- Body of a battery cell's filler plug. Gas from the cell turns to steam on a warm catalyst cartridge inside; the water, up to 5 g a day, must condense and run back down.
- Datum: the ledge of the plug's PP base, on the axis; z up. The ledge spans radii 22 to 24 mm, inside a rim 3 mm high.
- Cartridge: on the axis, head 17.2 mm across, top at z = 68 mm. It is held only at its foot and needs support in a knock, but no contact in use.
- Flame arrester: porous ceramic disc, 35 × 5 mm. All surplus gas must go through it, none round it.
- PP cap: six ribs bear at z = 97 mm, 20.3 to 22.2 mm from the axis. Its ceiling is at z = 110.6 mm.
- The user grips this part to turn the plug.
- Acid mist, room at -20 to 55 °C.
- 48,000 a year.

Water has to run down and gas has to leave through the ceramic disc alone. PP resists steam and acid mist, welds to the PP base and cap, and can be reshaped hot. The housing is injection moulded, with a 2 mm wall drafted so that the core leaves through the open foot.

The roof's underside falls 1.4 mm from the central vent to the wall, so drops run outwards and down to the base.

The disc sits in a collar on the roof. After moulding, the collar's lip is hot-swaged against the upper 2.5 mm of the disc's rim and 2 mm over its face, which closes the way round it. A recess 1 mm deep below the disc spreads gas from the 6 mm vent over its face.

Six inner ribs stand 0.7 mm from the cartridge's head and 1 mm above it. They stay clear of the warm ceramic but catch it in a knock. They thicken towards the roof, in the line of draw. Outside the collar, a flat shoulder takes the cap's ribs.

CAD program (CadQuery, mm):

```python
"""Plug housing."""

import cadquery as cq
from math import radians, tan

DRAFT = 0.55
SLOPE = tan(radians(DRAFT))
LEDGE_Z = 24.5
SEAT_Z = 22.5
HOUSING_D, HOUSING_H, HOUSING_WALL = 48, 97, 2
GUIDES, GUIDE_T, GUIDE_Z, GUIDE_PLAY, HEAD_PLAY = 6, 0.9, 48, 0.7, 1  # ribs round and over the cartridge's head
COLLAR_D, COLLAR_H, VENT_D = 40.6, 7, 6
FRIT_D, FRIT_T, FRIT_PLAY, SWAGE_LAP, SWAGE_T = 35, 5, 0.4, 2, 1
FRIT_Z = HOUSING_H + COLLAR_H - FRIT_T
CORE_L = 62
STOPPER_D = 17.2
STOPPER_T = 4

r, top_r, top = HOUSING_D / 2, HOUSING_D / 2 - HOUSING_H * SLOPE, HOUSING_H + COLLAR_H
frit, collar = FRIT_D / 2, COLLAR_D / 2 - (COLLAR_H - 1) * SLOPE
guide, head = STOPPER_D / 2 + GUIDE_PLAY, SEAT_Z - LEDGE_Z + CORE_L + 2 * STOPPER_T + HEAD_PLAY

# stands clear of the warm cartridge, and catches it in a knock
rib = (
    cq.Workplane("XZ")
    .polyline([(r - HOUSING_WALL, GUIDE_Z), (r - HOUSING_WALL, HOUSING_H - 1), (guide - 3.3, HOUSING_H), (guide - 3, head),
               (guide, head), (guide + 0.1, head - 5), (guide + 2, head - 9)])
    .close()
    .extrude(HOUSING_WALL, both=True)
    .intersect(
        cq.Workplane("XY", origin=(0, 0, GUIDE_Z))
        .rect(HOUSING_D, GUIDE_T)
        .extrude(HOUSING_H, taper=-DRAFT)
    )
)

# the roof slopes, so that drops run to the wall; the collar's lip is hot-swaged round and over the frit
housing = (
    cq.Workplane("XZ")
    .polyline([(r - HOUSING_WALL, 0), (r, 0), (top_r, HOUSING_H), (COLLAR_D / 2, HOUSING_H), (collar, top - 1), (collar - 0.5, top),
               (frit + SWAGE_LAP, top), (frit + SWAGE_LAP - SWAGE_T, top + SWAGE_T), (frit - SWAGE_LAP, top + SWAGE_T),
               (frit - SWAGE_LAP, top), (frit, top), (frit, top - FRIT_T / 2), (frit + FRIT_PLAY, FRIT_Z),
               (frit - SWAGE_LAP, FRIT_Z), (frit - SWAGE_LAP - 1, FRIT_Z - 1),
               (VENT_D / 2, FRIT_Z - 1), (VENT_D / 2, FRIT_Z - 2.6), (top_r - HOUSING_WALL, FRIT_Z - 4)])
    .close()
    .revolve(360, (0, 0, 0), (0, 1, 0))
)
for i in range(GUIDES):
    housing = housing.union(rib.rotate((0, 0, 0), (0, 0, 1), i * 360 / GUIDES))

result = housing
```
